- Carries one motor of a folding quadcopter and swings 110° by hand about a vertical axis.
- Datum: fold axis, x along the arm, z from the floor under the feet, angles anticlockwise; mm.
- Below: seat z 15.9, stub 5.8 to z 17.1. On it a horn to z 19, radius 1.0 to 2.9, from 160° to 310°.
- Above: deck underside z 22, bearing 4.0 to z 24, slot of radius 3.7 from 90° to 360°.
- A spring nose at 225°, z 19.9 to 23.6, free at radius 3.1, must hold the arm open and folded.
- Motor 6 x 15, warm, axis x 24, front face z 26.3; propeller underside z 27.8.
- Its two 0.6 leads must reach the fold axis and leave upward.
- The foot cap closes the motor's housing from below: spigot 9.3 to z 18.2, and an outer loop that needs a catch at z 20. Its tongue, 4.7 wide, z 16.2 to 16.9, shuts the channel under the leads.
- Hard landing: 4 N upward at the motor. Make 800,000 a year.

PA6 is tough, runs well on the pivot and stands the motor's warmth. The arm is moulded open underneath, so hub, channel and motor housing all lie along the pull and the leads drop in from below.

The channel is 6.6 mm wide and 5.9 mm tall with 0.8 mm walls. A 4 N landing puts about 7 MPa in it.

The motor enters from below into a 5.9 mm sleeve. Four slots of 2.2 mm part the sleeve, so it springs on the can. A barb outside takes the cap's loop.

The hub's skirt turns on the stub. A 3.8 mm journal with a 2.2 mm bore turns above and passes the leads. A 160° key in the 270° slot leaves the 110° swing, and two cheeks in the hub stop on the horn at the same angles. Two saw-tooth notches, about 0.45 mm deep and 110° apart, take the spring nose.

CAD program (CadQuery, mm):

```python
"""Arm."""

import math
import cadquery as cq

ARM_L = 24  # fold axis to rotor axis
FOLD = 110  # degrees, anticlockwise from above
DRAFT = 1
CORE_DRAFT = 0.75
PLAY = 0.1  # a side, between mouldings
ROOT_R = 0.3  # inside corners
EDGE = 0.3  # broken edges and lead-ins
Z_SILL = 15.9
Z_DECK = 22
Z_RIM = 24
ARM_W, ARM_WALL, ARM_EDGE_R = 6.6, 0.8, 0.5
Z_ARM, Z_ARM_TOP = Z_SILL + PLAY, Z_DECK - PLAY
HUB_R = 3.9
HUB_BORE_R = 2.7
STUB_R, Z_STUB = 2.9, 17.1  # lower pivot
JOURNAL_R, JOURNAL_BORE, Z_JOURNAL = 1.9, 2.2, Z_RIM + 0.2  # hollow upper pivot
KEY_R, KEY_FROM, KEY_TO = 3.6, 90, 250  # above: this sector of the hub runs on up through a slot in the deck
CHEEK, CHEEK_R, Z_HORN = 50, 1.1, 19  # below: two cheeks in the hub meet a horn on the stub, which also keeps the arm upright while it is fitted
DETENT_AT = 225  # degrees from the open arm
NOTCH_R, Z_NOTCH = 3.35, 19.7  # the notch's floor
HOLD_FLANK, RAMP_FLANK = 80, 10  # the steep flank holds the arm open, the ramp holds it folded
LEAF_SET = 0.25  # the free nose stands this much inside the notch's floor; the pivot's play takes 0.1 of it
NOSE_AT, NOSE_FLAT = -0.35, 0.25  # the foot of its steep flank, along the leaf
Z_LEAF_TOP = 23.6
WAY_W = 1.8  # passages for a motor's two leads
RIBS_AT, ARM_RIB, WAY_DRAFT = (8, 14.5), 0.6, 2.5  # pairs of ribs in the channel
Z_COVER, COVER_T = Z_ARM + 0.2, 0.7  # a tongue of the foot cap shuts the channel under the leads
MOTOR_D = 6
GRIP = 0.1  # interference of can and sleeve
Z_MOTOR = 26.3  # its front face
POD_R, POD_CROWN_R, POD_TOP_R = 5.5, 4.1, 0.8
Z_POD_BEND, Z_POD_TOP = 19, Z_MOTOR + ARM_WALL
POD_BORE_R = POD_R - ARM_WALL
Z_SLEEVE = 22.6
SLOT_W, SLOT_R, Z_SLOT = 2.2, 2.3, 23.4
CROWN_HOLE_D = 2.8
BLEND_L, BLEND_H = 1, 1.2  # where the arm's back runs up into the pod
BARB_W, BARB_OUT, Z_BARB = 2, 0.55, 20
CAP_WALL = 0.8
LOOP_W = 4.4


def level(z):
    return cq.Workplane("XY", origin=(0, 0, z))


def tan(degrees):
    return math.tan(math.radians(degrees))


def polar(r, degrees):
    return r * math.cos(math.radians(degrees)), r * math.sin(math.radians(degrees))


def panel(z, x0, x1, y0, y1, corner=0.0):
    """A rectangle by its edges."""
    outline = cq.Sketch().rect(abs(x1 - x0), abs(y1 - y0))
    if corner:
        outline = outline.vertices().fillet(corner)
    return cq.Workplane("XY", origin=((x0 + x1) / 2, (y0 + y1) / 2, z)).placeSketch(outline)


def room(mouth, depth, draft):
    """A moulded hollow, from its mouth to a floor with round corners."""
    return mouth.extrude(depth, taper=draft).faces(">Z").edges().fillet(ROOT_R)


def notch_outline(r, z):
    """A saw tooth with its floor at that radius, where the bent leaf's nose comes to lie."""
    y, rise, run = NOSE_AT + 0.05, 1, 2
    points = [
        (r + rise, y + NOSE_FLAT + run),
        (r + run * tan(RAMP_FLANK), y + NOSE_FLAT + run),
        (r, y + NOSE_FLAT),
        (r, y),
        (r + rise, y - rise / tan(HOLD_FLANK)),
    ]
    return cq.Wire.makePolygon([cq.Vector(px, py, z) for px, py in points], close=True)


def pod_profile():
    profile = (
        cq.Workplane("XZ", origin=(ARM_L, 0, 0))
        .moveTo(POD_CROWN_R, Z_POD_TOP)
        .lineTo(0, Z_POD_TOP)
        .lineTo(0, Z_ARM)
        .lineTo(POD_R, Z_ARM)
        .lineTo(POD_R, Z_POD_BEND)
        .tangentArcPoint((POD_CROWN_R, Z_POD_TOP), relative=False)
        .close()
    )
    rim = profile.vertices(cq.selectors.NearestToPointSelector((ARM_L + POD_CROWN_R, 0, Z_POD_TOP)))
    wire = profile.val().fillet2D(POD_TOP_R, rim.vals())
    return cq.Workplane("XZ", origin=(ARM_L, 0, 0)).add(wire).toPending()


def pod_room():
    """The hollow in the pod, which narrows to the motor's sleeve."""
    sleeve = (MOTOR_D - GRIP) / 2
    return (
        cq.Workplane("XZ", origin=(ARM_L, 0, 0))
        .polyline([
            (0, Z_ARM), (POD_BORE_R, Z_ARM), (POD_BORE_R, Z_POD_BEND), (POD_BORE_R - 0.2, Z_SLEEVE - 1.4),
            (sleeve, Z_SLEEVE), (sleeve, Z_MOTOR), (0, Z_MOTOR),
        ])
        .close()
    )


height, room_top = Z_ARM_TOP - Z_ARM, Z_ARM_TOP - ARM_WALL
top_half = ARM_W / 2 - height * tan(DRAFT)
arm = (
    cq.Workplane("YZ")
    .polyline([(-ARM_W / 2, Z_ARM), (ARM_W / 2, Z_ARM), (top_half, Z_ARM_TOP), (-top_half, Z_ARM_TOP)])
    .close()
    .extrude(ARM_L)
    .edges("|X and >Z")
    .fillet(ARM_EDGE_R)
)
arm = arm.union(cq.Solid.makeCone(HUB_R, HUB_R - height * tan(DRAFT), height, cq.Vector(0, 0, Z_ARM)))
arm = arm.union(pod_profile().revolve(360, (0, 0, 0), (0, 1, 0)))
blend = (
    panel(Z_ARM_TOP, 0, ARM_L, ARM_EDGE_R + 0.15 - ARM_W / 2, ARM_W / 2 - ARM_EDGE_R - 0.15)
    .extrude(BLEND_H, taper=5)
    .intersect(cq.Solid.makeCone(POD_R - 0.3 + BLEND_L, POD_R - 0.6, BLEND_H, cq.Vector(ARM_L, 0, Z_ARM_TOP)))
)
arm = arm.union(blend)

# hub: journal, stop key, and the detent's notches, which flare at the top to lead the nose in
key_mid = (KEY_FROM + KEY_TO) / 2
journal = (
    level(Z_ARM_TOP)
    .moveTo(*polar(JOURNAL_R, KEY_FROM))
    .lineTo(*polar(KEY_R, KEY_FROM))
    .threePointArc(polar(KEY_R, key_mid), polar(KEY_R, KEY_TO))
    .lineTo(*polar(JOURNAL_R, KEY_TO))
    .threePointArc(polar(JOURNAL_R, key_mid + 180), polar(JOURNAL_R, KEY_FROM))
    .close()
    .extrude(Z_JOURNAL - Z_ARM_TOP)
    .faces(">Z")
    .edges()
    .chamfer(EDGE)
)
arm = arm.union(journal)
rows = ((Z_NOTCH, NOTCH_R + 0.02), (Z_LEAF_TOP, NOTCH_R - 0.02), (Z_JOURNAL, NOTCH_R - LEAF_SET - PLAY))
for turn in (DETENT_AT, DETENT_AT - FOLD):
    notch = cq.Solid.makeLoft([notch_outline(r, z) for z, r in rows], True)
    arm = arm.cut(cq.Workplane(obj=notch).rotate((0, 0, 0), (0, 0, 1), turn))

# hollows of hub, channel and pod, and the leads' way through them
cheeks = (  # the cheeks stay
    level(Z_STUB + PLAY)
    .moveTo(*polar(CHEEK_R + PLAY, -CHEEK))
    .lineTo(*polar(HUB_R, -CHEEK))
    .threePointArc((HUB_R, 0), polar(HUB_R, CHEEK))
    .lineTo(*polar(CHEEK_R + PLAY, CHEEK))
    .threePointArc((CHEEK_R + PLAY, 0), polar(CHEEK_R + PLAY, -CHEEK))
    .close()
    .extrude(room_top - Z_STUB)
)
hollow = (
    level(Z_ARM)
    .circle(STUB_R + PLAY)
    .extrude(Z_HORN + PLAY - Z_ARM)
    .union(cq.Solid.makeCone(HUB_BORE_R, HUB_BORE_R - (room_top - Z_ARM) * tan(CORE_DRAFT), room_top - Z_ARM, cq.Vector(0, 0, Z_ARM)))
    .cut(cheeks)
)
arm = arm.cut(hollow)
arm = (
    arm.copyWorkplane(level(Z_JOURNAL))
    .pushPoints([(0, 0)])
    .cskHole(JOURNAL_BORE, JOURNAL_BORE + 0.4, 82, Z_JOURNAL - room_top)
)
half = ARM_W / 2 - ARM_WALL
ends = [HUB_R + 0.1, *RIBS_AT, ARM_L - POD_R + 0.2]
for start, end in zip(ends, ends[1:]):
    cell = panel(Z_ARM, start + ARM_RIB / 2 * (start in RIBS_AT), end - ARM_RIB / 2 * (end in RIBS_AT), -half, half, 0.4)
    arm = arm.cut(room(cell, room_top - Z_ARM, DRAFT))
arm = arm.cut(panel(Z_ARM, 0, ARM_L, -WAY_W / 2, WAY_W / 2).extrude(room_top - Z_ARM, taper=WAY_DRAFT))
arm = arm.cut(panel(Z_ARM, RIBS_AT[0] - 1, RIBS_AT[1] + 1, -half, half).extrude(Z_COVER + COVER_T - Z_ARM, taper=DRAFT))  # the cover lies on the ribs
arm = arm.cut(pod_room().revolve(360, (0, 0, 0), (0, 1, 0)))
arm = arm.cut(cq.Workplane("XY", origin=(ARM_L, 0, Z_MOTOR)).circle(CROWN_HOLE_D / 2).extrude(ARM_WALL))

# four slots part the crown into a sleeve that springs on the can
slot = panel(Z_POD_TOP, SLOT_R, 2 * POD_R, -SLOT_W / 2, SLOT_W / 2).extrude(Z_SLOT - Z_POD_TOP, taper=DRAFT)
for k in range(4):
    arm = arm.cut(slot.rotate((0, 0, 0), (0, 0, 1), 45 + 90 * k).translate((ARM_L, 0, 0)))

# the barb for the cap's loop, and the notch that the loop passes
root, tip = ARM_L + POD_R - 0.3, ARM_L + POD_R + BARB_OUT
barb = (
    cq.Workplane("XZ")
    .polyline([(root, Z_BARB - 2.2), (tip, Z_BARB - 0.5), (tip, Z_BARB), (root, Z_BARB)])
    .close()
    .extrude(BARB_W / 2, both=True)
)
arm = arm.union(barb)
arm = arm.cut(panel(Z_ARM, ARM_L, ARM_L + 2 * POD_R, -LOOP_W / 2 - PLAY, LOOP_W / 2 + PLAY).extrude(CAP_WALL + PLAY))

result = arm
```
